We need 100,000 middle housings a year for a servo motor; each holds the stator, sheds about 24 W in 40 °C air, passes 1.11 N m forward and keeps out water jets. Measured from its front face, with angles anticlockwise from the right as seen from the rear, it meets a 40 mm square flange (34.98 mm spigot, 3.1 mm long, with a 1 mm O-ring; 2 mm pin at radius 24.6 mm, 135°; M4 cap heads at radius 23 mm, 45° and 225°), a 35.96 mm stator from 7.8 mm, whose 1.95 mm lug starts at 37 mm and reaches radius 19.2 mm at 303°, and at 46 mm a bracket with a 35.98 mm spigot and a 2 mm pin at radius 19.4 mm, 303°. Round the bracket, the encoder cover's gasket, 39.1 mm square and 1.2 mm wide with its corners shaped like the housing's, seals on the same rear face. Two M3 bolts with 1 mm O-rings pass at radius 21 mm, 135° and 315°, while a 13.7 x 4.5 mm socket at 42.3 mm and two M2 plug screws, 12.4 mm apart at 35.8 mm, enter from the top.

Heat, odd corners and this volume point to die-cast A380, painted black, with the bores machined afterwards. A 35 mm register takes the flange. Behind it a 36 mm bore leaves 0.04 mm for the stator's adhesive, and the step between them is the stator's stop at 7.8 mm.

Two corners are hollowed to 19.2 mm from the axis at the front. An M4 head reaches in to 19.5 mm, so it clears by 0.3 mm, and the wall over the stator is still 1.2 mm. The other two corners stay full and take 3.4 mm bolt holes. At the rear these widen to 4.5 mm over 1.4 mm, which squeezes the O-ring on the bolt by 25%.

One keyway, 2.1 mm wide and 9.4 mm deep from the rear, serves both the stator's lug and the bracket's pin, so they share one angle. The socket's slot is 13.8 x 4.6 mm and locates it with room for a bond.

CAD program (CadQuery, mm):

```python
"""Frame. Origin: the middle of the front face; y points up, z to the rear.

A size that ends in _AT counts from the flange's mounting face, which lies FLANGE_T in front of the origin.
"""

import cadquery as cq
from math import cos, radians, sin, sqrt

SIDE = 40
CORNER_R = 3.5
FLANGE_T = 5
RELIEF_ANGLE, TIE_ANGLE = 45, 135  # the diagonals of the mounting holes and of the tie bolts
TIE_PCD = 42
FRAME_L, FRAME_REAR_SIDE = 46, 39.2
RIM_AT, RIM_STEP, RIM_RAMP = 43.6, 0.15, 0.3  # a low raised band round the frame's rear end
RELIEF_R, RELIEF_REAR_R, RELIEF_LIP_R = 11.5, 5.5, 1
RELIEF_FLOOR, RELIEF_REAR_FLOOR = 19.2, 19.4  # from the axis: clears an M4 cap head and its key
SLOT_W, SLOT_L, SLOT_R, SLOT_AT = 13.8, 4.6, 1, 47.3  # locates the power socket
PLUG_SCREW_PITCH, PLUG_SCREW_AT = 12.4, 40.8  # M2, for the power plug; the earthed stack is the floor of both holes
M2, M3 = 2, 3
CLEARANCE_D = {M2: 2.3, M3: 3.4}
LEAD_IN = 0.3
TIE_GLAND_D = 4.5
TIE_GLAND_L = 1.4
FRONT_SPIGOT_D = 35
DOWEL_RADIUS = 24.6
DOWEL_SLIP_D, DOWEL_SLIP_DEPTH = 2.1, 3.5
CLOCK_ANGLE, CLOCK_RADIUS, CLOCK_W, CLOCK_OVER, CLOCK_DEPTH = 303, 19.4, 2.1, 0.2, 9.4  # one keyway clocks the stator's lug and the bracket's dowel
STACK_AT = 12.8
STATOR_D = 36


def polar(radius, angle):
    return radius * cos(radians(angle)), radius * sin(radians(angle))


def both(place):
    """A place and the one across the centre from it."""
    return [place, (-place[0], -place[1])]


def row(count, pitch):
    return [(k - (count - 1) / 2) * pitch for k in range(count)]


TIE_PLACES = both(polar(TIE_PCD / 2, TIE_ANGLE))
DOWEL_PLACE = polar(DOWEL_RADIUS, TIE_ANGLE)
UPRIGHT = cq.Plane(origin=(0, 0, 0), xDir=(-1, 0, 0), normal=(0, 1, 0))  # its z points up, its y to the rear


def body_section(z, side, floor, relief_r, corner_r=CORNER_R, lip_r=RELIEF_LIP_R):
    """The frame's square, with the two corners behind the mounting holes relieved."""
    half = side / 2
    relief_x, relief_y = polar(floor + relief_r, RELIEF_ANGLE)
    # the lip's arc touches the side at lip_y and the relief at (x, y)
    lip_x = half - lip_r
    lip_y = relief_y - sqrt((relief_r + lip_r) ** 2 - (lip_x - relief_x) ** 2)
    share = relief_r / (relief_r + lip_r)
    x = relief_x + (lip_x - relief_x) * share
    y = relief_y + (lip_y - relief_y) * share

    section = cq.Workplane("XY", origin=(0, 0, z)).moveTo(half, corner_r - half)
    for s in (1, -1):
        section = (
            section.lineTo(s * half, s * lip_y)
            .tangentArcPoint((s * x, s * y), relative=False)
            .tangentArcPoint((s * y, s * x), relative=False)
            .tangentArcPoint((s * lip_y, s * half), relative=False)
            .lineTo(s * (corner_r - half), s * half)
            .tangentArcPoint((-s * half, s * (half - corner_r)), relative=False)
        )
    return section.close().val()


def frame_section(z, proud=0):
    ends = (SIDE, FRAME_REAR_SIDE), (RELIEF_FLOOR, RELIEF_REAR_FLOOR), (RELIEF_R, RELIEF_REAR_R)
    side, floor, relief_r = (front + (rear - front) * z / FRAME_L for front, rear in ends)
    return body_section(z, side + 2 * proud, floor + proud, relief_r - proud, CORNER_R + proud)


def frame_skin():
    rim = RIM_AT - FLANGE_T
    sections = [frame_section(0), frame_section(rim), frame_section(rim + RIM_RAMP, RIM_STEP), frame_section(FRAME_L, RIM_STEP)]
    return cq.Workplane(obj=cq.Solid.makeLoft(sections, True))


register, seat, shoulder = FRONT_SPIGOT_D / 2, STATOR_D / 2, STACK_AT - FLANGE_T
rear = cq.Workplane("XY", origin=(0, 0, FRAME_L))

# register for the flange, and the stator's seat behind a shoulder
bore = (
    cq.Workplane("XZ")
    .polyline([(0, 0), (register + LEAD_IN, 0), (register, 2 * LEAD_IN), (register, shoulder), (seat, shoulder),
               (seat, FRAME_L - LEAD_IN), (seat + LEAD_IN, FRAME_L), (0, FRAME_L)])
    .close()
    .revolve(360, (0, 0), (0, 1))
)
part = frame_skin().cut(bore)

# tie holes, with a gland that shuts each off from the encoder's room
part = (
    part.copyWorkplane(rear)
    .pushPoints(TIE_PLACES)
    .cboreHole(CLEARANCE_D[M3], TIE_GLAND_D, TIE_GLAND_L)
)
part = part.cut(cq.Workplane("XY").pushPoints([DOWEL_PLACE]).circle(DOWEL_SLIP_D / 2).extrude(DOWEL_SLIP_DEPTH))

# keyway for the stator's lug and the bracket's dowel
keyway = (
    cq.Workplane("XY", origin=(0, 0, FRAME_L))
    .pushPoints([polar(seat, CLOCK_ANGLE)])
    .slot2D(2 * (CLOCK_RADIUS + CLOCK_OVER - seat) + CLOCK_W, CLOCK_W, CLOCK_ANGLE)
    .extrude(-CLOCK_DEPTH)
)
part = part.cut(keyway)

# slot and screw holes for the power plug
slot = (
    cq.Workplane(UPRIGHT)
    .center(0, SLOT_AT - FLANGE_T)
    .rect(SLOT_W, SLOT_L)
    .extrude(SIDE)
    .edges("|Y")
    .fillet(SLOT_R)
)
screws = (
    cq.Workplane(UPRIGHT)
    .pushPoints([(x, PLUG_SCREW_AT - FLANGE_T) for x in row(2, PLUG_SCREW_PITCH)])
    .circle(M2 / 2)
    .extrude(SIDE)
)
result = part.cut(slot).cut(screws)
```
